One lever on the spine of a folding saw holds the blade open and shut until a gloved thumb presses it. Datum: the lever's pin axis at mid width, +x out of the spine, +y forward.

- Pin: 3 mm, fixed in the handle.
- Pocket: 11 mm wide, y -23.5 to 35.5, open outward. Behind y = -10 it has a floor at x = -4, which should stop the pressed tail.
- Spring: 5 mm outside, 3.6 inside, standing on that floor at y = -13.5. Its upper end sits at x = 9 when locked. 15 N locked, 24 N pressed.
- Blade: 1.2 mm thick, pivot at (-16.5, 15.5), heel radius 16. Notches up to 5 mm deep will be cut to suit the lever, and the spring may sink it 1.2 mm past its nominal depth.
- The open blade's back runs from (1.8, 18.3) to (4.3, 35).
- Sawing presses the blade rearward on the lever with 440 N; a jam reverses this. Neither may release it.
- Thumb force: 30 N at most.
- Rain, sap; 100,000 yearly.

The sawing load must not be able to lift the lever out of the notch, so the claw's front face is an arc of 18.5 mm radius about the pin: 440 N then points straight through the pin. The rear face is a shallow wedge that friction holds when the load reverses.

The lever is die-cast zinc, painted, with only the pin hole drilled and reamed, to 3.05 mm. It is a hollow shell with 1.6 mm side walls, parted on its open rim. The claw spans the hollow and joins both walls, and only about 2 mm of it stands beyond the rim. On 3.4 mm of arc and a 1.2 mm blade it bears 108 MPa, about half of zinc's yield.

Rocking 11 degrees lifts the claw 0.4 mm clear of the heel, and the tail's skirt then lies flat on the floor. A pip centres the spring. A slot in the nose clears the blade's back when the claw sinks deep.

Two ribs near the tail's end mark the thumb's place. The rear one needs 24 x 13.5 / 16.3 = 20 N and the front one 24 x 13.5 / 12.3 = 26 N, so both keep the limit of 30 N. A third, 4 mm nearer the pin, would need 24 x 13.5 / 8.3 = 39 N and miss the limit by 9 N, and any further forward still more, so the row ends at two.

The part in FreeCAD (millimetres):

```python
"""Lock lever."""

import math

import FreeCAD as App
import Part
from FreeCAD import Vector

WALL = 3.5
DRAFT = 1.5
REACH = 150
SLIT_W = 2.9  # width of the slot in the nose, which straddles the open blade's back
CORNER_R = 0.5
PIN_AT = (16.5, -15.5)  # from the blade's pivot, as are SPRING_Y and SEAT_X; all else is from the pin
LEVER_HOLE = 3.05
LEVER_W, LEVER_R, NOSE_R, LEVER_DRAFT = 10.4, 1.2, 2.5, 1
LEVER_BACK, TAIL_MID = [(13, -18.2), (10.4, -1), (10.1, 32.8)], (7.1, -20.8)
RIBS, RIB_FIRST, RIB_PITCH, RIB_R, RIB_L, RIB_SUNK = 2, 2, 4, 0.8, 7, 0.25  # a third rib would lead the thumb too near the pin
ROCK, SKIRT_X, LEVER_WALL, INSIDE_R = 11, -4, 1.6, 0.4  # its stroke in degrees, and its hollow side


def turned(x, y, degrees):
    """The point, turned about the origin."""
    a = math.radians(degrees)
    return x * math.cos(a) - y * math.sin(a), x * math.sin(a) + y * math.cos(a)


SKIRT = [turned(SKIRT_X, y, ROCK) for y in (3, -22.6)]  # lies flat on the pocket's floor when pressed
LEVER_RIM = [(4.7, 33.5), (3.9, 27), (-2, 20), (-2, 13), *SKIRT]
HOLLOW = [(-8, -24.2), (10.7, -17.3), (8.4, -1.4), (8, 31), (-8, 32.5)]
NOSE_SLOT = (7, 32)  # floor of the slot that keeps the nose off the open blade's back
CLAW_R, CLAW_TIP, CLAW_REAR, CLAW_TAPER, CLAW_L = 18.5, 12, (-3, 15.1), 2, 9  # CLAW_TIP: degrees round the arc
SPRING_D = 5
SPRING_FITTED = 13
SPRING_Y = -29
PIP_D, PIP_H = 3.4, 2  # a pip locates each end of the spring
SEAT_X = PIN_AT[0] + SKIRT_X  # the spring stands on this floor, and the pressed tail stops on it


def tan(degrees):
    return math.tan(math.radians(degrees))


def arc(points):
    """The edge through these three points at z = 0."""
    return Part.Arc(*[Vector(x, y, 0) for x, y in points]).toShape()


def lines(points):
    """The straight edges that join these points at z = 0."""
    return Part.makePolygon([Vector(x, y, 0) for x, y in points]).Edges


def prism(edges, half_width):
    """The solid with this outline, reaching this far to each side of z = 0."""
    face = Part.Face(Part.Wire(edges))
    return face.translated(Vector(0, 0, -half_width)).extrude(Vector(0, 0, 2 * half_width))


def upright(edge):
    """Whether this edge runs along z."""
    return abs(edge.tangentAt(edge.FirstParameter).z) > 0.999


def wedge(x, width, draft):
    """A slab about z = 0 that has this width at x, and widens by draft on each side toward +x (toward -x, if negative)."""
    runs = (-REACH / 3, 1.5 * REACH) if draft > 0 else (-1.5 * REACH, REACH / 3)
    (x0, z0), (x1, z1) = ((x + run, width / 2 + run * tan(draft)) for run in runs)
    corners = [(x0, -z0), (x1, -z1), (x1, z1), (x0, z0), (x0, -z0)]
    outline = Part.makePolygon([Vector(px, -2 * REACH, pz) for px, pz in corners])
    return Part.Face(outline).extrude(Vector(0, 4 * REACH, 0))


def claw(half_width):
    """The lever's claw, reaching this far to each side of z = 0."""
    front = [turned(0, CLAW_R, turn) for turn in (CLAW_TIP, CLAW_TIP / 2, 0)]
    rest = [
        front[2],
        (CLAW_L, CLAW_R + CLAW_L * tan(LEVER_DRAFT)),
        (CLAW_L, CLAW_REAR[1] - (CLAW_L - CLAW_REAR[0]) * tan(CLAW_TAPER)),
        CLAW_REAR,
        front[0],
    ]
    solid = prism([arc(front), *lines(rest)], half_width)
    corners = [e for e in solid.Edges if upright(e) and e.CenterOfMass.x < CLAW_REAR[0] + 0.1]
    return solid.makeFillet(CORNER_R, corners)


def lever_outside():
    rib = Part.makeCylinder(RIB_R, RIB_L, Vector(0, 0, -RIB_L / 2))
    rib = rib.makeFillet(RIB_R - 0.1, [e for e in rib.Edges if isinstance(e.Curve, Part.Circle)])

    back = arc(LEVER_BACK)
    tail = arc([LEVER_RIM[-1], TAIL_MID, LEVER_BACK[0]])
    lever = prism([back, *lines([LEVER_BACK[-1], *LEVER_RIM]), tail], LEVER_W)

    nose = Vector(*LEVER_BACK[-1], 0)
    nose_edge = min(lever.Edges, key=lambda e: e.CenterOfMass.distanceToPoint(nose))
    lever = lever.makeFillet(NOSE_R, [nose_edge])
    lever = lever.common(wedge(SKIRT_X, LEVER_W, -LEVER_DRAFT))
    rounded = [
        e
        for e in lever.Edges
        if not upright(e) and min(v.X for v in e.Vertexes) > LEVER_RIM[0][0] - 0.1  # back and nose
    ]
    lever = lever.makeFillet(LEVER_R, rounded)

    for k in range(RIBS):
        at = back.valueAt(back.getParameterByLength(RIB_FIRST + k * RIB_PITCH))
        lever = lever.fuse(rib.translated(Vector(at.x - RIB_SUNK, at.y, 0)))
    return lever


def inside_edge(edge):
    """Whether this edge of the hollow is rounded: those toward the back, and one of the two across the nose."""
    c = edge.CenterOfMass
    return c.x > 0.1 or (c.x > -0.1 and c.y > HOLLOW[3][1] and c.z < 0)


def lever_casting():
    hollow = prism([arc(HOLLOW[1:4]), *lines([*HOLLOW[3:], *HOLLOW[:2]])], LEVER_W)
    hollow = hollow.cut(claw(LEVER_W))
    hollow = hollow.common(wedge(SKIRT_X, LEVER_W - 2 * LEVER_WALL, -DRAFT))
    hollow = hollow.makeFillet(INSIDE_R, [e for e in hollow.Edges if inside_edge(e)])

    # spring seat and pip
    spring_end = Vector(SEAT_X + SPRING_FITTED - PIN_AT[0], SPRING_Y - PIN_AT[1], 0)
    seat = Part.makeCone(SPRING_D / 2, SPRING_D / 2 + 1, WALL, spring_end, Vector(1, 0, 0))
    pip = Part.makeCone(PIP_D / 2, PIP_D / 3, PIP_H, spring_end, Vector(-1, 0, 0))
    hollow = hollow.cut(seat).cut(pip)

    nose_slot = Part.makeBox(
        WALL, 2 * WALL, SLIT_W, Vector(NOSE_SLOT[0] - WALL, NOSE_SLOT[1] - WALL, -SLIT_W / 2)
    )
    return (
        lever_outside()
        .cut(hollow)
        .cut(nose_slot)
        .fuse(claw((LEVER_W - LEVER_WALL) / 2))
        .removeSplitter()
    )


result = lever_casting().cut(Part.makeCylinder(LEVER_HOLE / 2, 2 * LEVER_W, Vector(0, 0, -LEVER_W)))
Part.show(result)
```
